The pull rod of a robot's spring balancer slides in and out of a steel guide. It needs a bearing surface there that can be renewed.

Measured from the floor of the guide's bore:
- Bore 55 mm, 100 mm deep. A wiper seal fills it from 93 mm to the mouth.
- A grease hole opens into the bore at 87 mm and must stay free from 83 to 91 mm. The grease has to reach the rod.
- Rod: ground to 44.84 mm, then chromed.
- Stroke up to 179 mm at up to 0.3 m/s, many times an hour.
- The balancer's ends align themselves, so only weight loads the rod sideways, with about 400 N. The pin at its eye carries half of that, and the bearing surface the other 200 N. But the spring plate and half the springs' weight, about 300 N of the 400, hang on the rod's inner end, up to 0.46 m behind the middle of the bearing surface. That is 140 N m; the rod's own weight and the force at its eye add about 50. So the rod tilts in its bearing with about 190 N m.
- Some water gets past the wiper.

300 are needed each year.

The 200 N alone are light: on 45 × 80 mm they give under 0.1 MPa. The tilting moment counts for more: 6 × 190,000 / (45 × 80²) is about 4 MPa at the bush's ends. At 0.3 m/s that makes 1.2 MPa m/s, and greased bronze stands about 1.7. Beyond that, what matters is a long life against chrome, with grease and a little water. Phosphor bronze suits that and turns easily. A plastic bush would take the pressure too, but it sheds heat poorly, and it can swell in water and tighten on the rod.

I make it 80 mm long, nearly twice the rod's diameter, so the rod is held straight. It ends 3 mm short of the grease hole's zone. The space from there to the wiper stays full of grease, which the rod draws into the bush.

Outside it is 55.09 mm, a 0.09 mm press fit, and needs no screw or pin. The bore is turned to 45 mm. Of the 0.16 mm between it and the bare rod, about 0.1 goes to the chrome and to the bore closing as the bush is pressed in. All edges are chamfered.

The model, in OpenSCAD:

```openscad
// Rod bush.

$fn = 96;

ROD_D = 45;
BUSH_D = 55;
BUSH_LENGTH = 80;

rod_r = ROD_D / 2;
bush_r = BUSH_D / 2 + 0.045;  // 0.09 tight
chamfer = 1;
top_chamfer = 0.5;  // outer edge at the top

ROD_BUSH_PROFILE = [
    [rod_r, chamfer],
    [rod_r + chamfer, 0],
    [bush_r - chamfer, 0],
    [bush_r, chamfer],
    [bush_r, BUSH_LENGTH - top_chamfer],
    [bush_r - top_chamfer, BUSH_LENGTH],
    [rod_r + chamfer, BUSH_LENGTH],
    [rod_r, BUSH_LENGTH - chamfer]
];

rotate_extrude()
    polygon(ROD_BUSH_PROFILE);
```
